A two-phase stepper motor's stator is a stack of 68 sheets, 34 mm high. This is the last sheet; its outline is that of the whole stack and is yours to set.

- Rotor inside: 35.02 mm, 50 teeth, 200 steps a turn; it can run 0.04 mm off centre
- Each end cap has a 35.18 mm spigot that enters the bore by 1 mm and centres on it
- Outside: 57 mm square, corners cut back to 19 mm from the axis with a 4.5 mm root radius, to match the end caps
- M3 tie screws pass at (25, 15.8) and every 90°
- The sheet below presents four pegs, 2.02 mm across and 0.25 mm high, at (25, −15.8) and every 90°; nothing may stand out of this sheet's far face, on which an end cap and an insulator lie
- Each pole carries 22 turns of wire, 0.76 mm over the enamel, in six nested layers on 0.8 mm of insulation
- Coils are wound in place by a 1.5 mm needle entering from the bore
- The stack gives 1.3 N m
- 30,000 a year

Fifty rotor teeth make a pitch of 7.2°. Eight poles stand 45° apart, or 6.25 pitches, so neighbouring poles are a quarter pitch apart, as two phases need. Each has six teeth, parted by half-round gaps 1.45 mm wide and 0.7 mm deep, so the teeth widen to their roots.

The bore is 35.2 mm: 0.09 mm of air, and 0.05 mm with the rotor off centre. The end caps' spigots have 0.02 mm of play in it. Slot mouths of 2 mm let the needle through, and between two finished coils it still has a lane of 2.4 mm. The pole necks are 5.4 mm wide; their flux divides in the back iron, which needs 2.7 mm and has 3.5 mm at the flat sides.

The sheet is 0.5 mm M400-50A, stamped in a progressive die. Its four 2 mm holes go right through. The pegs of the sheet below press in with 0.02 mm of grip, and since this sheet has no pegs of its own, the stack ends flat.

The model, in CadQuery:

```python
"""Stator end lamination."""

import math
import cadquery as cq

FRAME = 57
RELIEF_AT, RELIEF_R, EDGE_R = 19, 4.5, 1.5
SCREW_OUT, SCREW_SIDE = 25, 15.8
M3_CLEAR = 3.4
SHEET = 0.5
POLES, POLE_TEETH, ROTOR_TEETH = 8, 6, 50
TOOTH_PITCH, HALF_POLE = 360 / ROTOR_TEETH, 180 / POLES
BORE_D, TOOTH_GAP, STATOR_TOOTH_H = 35.2, 1.45, 0.7  # half-round gaps leave teeth that widen to their roots
NECK_W, SHOE_AT, YOKE_AT, YOKE_SIDE, SLOT_MOUTH = 5.4, 19.5, 25, 7.8, 2
LOCK_D = 2  # interlocks


def turned(point, degrees):
    c, s = math.cos(math.radians(degrees)), math.sin(math.radians(degrees))
    return (point[0] * c - point[1] * s, point[0] * s + point[1] * c)


def frame_corners():
    """Corners (x, y) of the square frame with its four reliefs."""
    out, wall = FRAME / 2, RELIEF_AT
    corner = [(out, wall), (wall, wall), (wall, out)]
    return [turned(at, 90 * k) for k in range(4) for at in corner]


def slot_corners():
    """One winding slot, lying about +X between two poles."""
    neck = NECK_W / 2
    side = [turned(p, -HALF_POLE) for p in ((SHOE_AT, neck), (YOKE_AT, neck), (YOKE_AT, YOKE_SIDE))]
    return [(SHOE_AT / math.cos(math.radians(HALF_POLE)), 0), *side, *[(x, -y) for x, y in reversed(side)]]


def slots():
    pattern = cq.Workplane("XY")
    for k in range(POLES):
        angle = HALF_POLE + 360 * k / POLES
        pattern = pattern.polyline([turned(p, angle) for p in slot_corners()]).close()
    return pattern.extrude(SHEET)


LEFT_HOLES = [turned((SCREW_OUT, SCREW_SIDE), 90 * k) for k in range(4)]
RIGHT_HOLES = [turned((SCREW_OUT, -SCREW_SIDE), 90 * k) for k in range(4)]
STATOR_GAP_ANGLES = [(g - (POLE_TEETH - 2) / 2) * TOOTH_PITCH for g in range(POLE_TEETH - 1)]  # on one pole
STATOR_GAP_R = BORE_D / 2 + STATOR_TOOTH_H - TOOTH_GAP / 2

# square frame with rounded corner reliefs
sheet = (
    cq.Workplane("XY")
    .polyline(frame_corners())
    .close()
    .extrude(SHEET)
    .edges("|Z and (>X or <X or >Y or <Y)")
    .fillet(EDGE_R)
    .edges("|Z")
    .edges(cq.selectors.BoxSelector((-RELIEF_AT - 1, -RELIEF_AT - 1, -1), (RELIEF_AT + 1, RELIEF_AT + 1, 1)))
    .fillet(RELIEF_R)
)

# bore, winding slots and their mouths
sheet = (
    sheet.cut(cq.Workplane("XY").circle(BORE_D / 2).extrude(SHEET))
    .cut(slots())
    .cut(
        cq.Workplane("XY")
        .polarArray(SHOE_AT, HALF_POLE, 360, POLES)
        .rect(NECK_W, SLOT_MOUTH)
        .extrude(SHEET)
    )
)

# tooth gaps
for angle in STATOR_GAP_ANGLES:
    sheet = sheet.cut(
        cq.Workplane("XY")
        .polarArray(STATOR_GAP_R - TOOTH_GAP / 2, angle, 360, POLES)
        .slot2D(2 * TOOTH_GAP, TOOTH_GAP)
        .extrude(SHEET)
    )

# screw holes and interlocks
sheet = sheet.cut(
    cq.Workplane("XY").pushPoints(LEFT_HOLES).circle(M3_CLEAR / 2).extrude(SHEET)
).cut(
    cq.Workplane("XY").pushPoints(RIGHT_HOLES).circle(LOCK_D / 2).extrude(SHEET)
)

result = sheet
```
